Each of a spraying drone's six arms starts with a short member that joins the centre frame to a folding joint, and one design must serve all six, 600 a year. Measured outward from the craft's centre, two split clamps of 35 mm bore and 8 mm width hold it at 115 and 178 mm, and the joint's 35.1 mm socket takes it from 200 mm to a shoulder at 245 mm. A 4 mm dowel enters from below at 115 mm and a 4 mm screw from above at 238 mm, to set the arm's rotation. The worst arm carries two rotors that lift 90 N each at 548 and 1,115 mm. A 14 mm bundle of leads enters through a rubber bush, made for a 32 mm bore and pressed 5 mm into the inner end. In the two arms that fold twice, the leads then lie in two loose turns, 31.2 mm across, as slack for the folds.

The clamps and the socket set a 35 mm round outside and the leads need an open middle, so this is a length of stock tube.

The wall follows from bending. At the outer clamp the two rotors give 90 x (0.937 + 0.370) = 118 N m. With a 1.5 mm wall the section modulus is 1,268 mm³ and the stress 93 MPa. A 1 mm wall would reach 133 MPa, which is high for 6061-T6 under a load that repeats on every flight. The 32 mm bore fits the bush and leaves the loose turns of lead 0.4 mm all round, so a thicker wall would crowd them.

The tube is sawn to 137 mm, from 7 mm inside the inner clamp's centre to the socket's shoulder. One jig drills both 4.1 mm holes, each through one wall, on opposite sides, so the arm's rotation comes from the jig. Both are 7 mm from an end: one where bending has died out, the other inside the socket, which shares the load. Anodising finishes it.

CAD program (CadQuery, mm):

```python
"""Root tube. It lies along x from its inner end, which is 108 mm from the craft's centre; z points up."""

import cadquery as cq

ROOT_FOLD_R = 250
TUBE_D = 35
TUBE_WALL = 1.5
KEY_HOLE = 4.1
KEY_EDGE = 7
ROOT_CLAMPS_R = (115, 178)
ROOT_TUBE_START = ROOT_CLAMPS_R[0] - KEY_EDGE
FOLD_SHOULDER = 5
TUBE_LENGTH = ROOT_FOLD_R - FOLD_SHOULDER - ROOT_TUBE_START


def tube(d, wall, length):
    """Along x from 0."""
    return cq.Workplane("YZ").circle(d / 2).circle(d / 2 - wall).extrude(length)


def key_hole(x, side):
    """Through the wall at the bottom (side -1) or the top (side 1)."""
    return (
        cq.Workplane("XY", origin=(x, 0, side * TUBE_D / 2))
        .circle(KEY_HOLE / 2)
        .extrude(-side * 2 * TUBE_WALL)
    )


def make_root_tube():
    # One key hole near each end
    return (
        tube(TUBE_D, TUBE_WALL, TUBE_LENGTH)
        .cut(key_hole(KEY_EDGE, -1))
        .cut(key_hole(TUBE_LENGTH - KEY_EDGE, 1))
    )


result = make_root_tube()
```
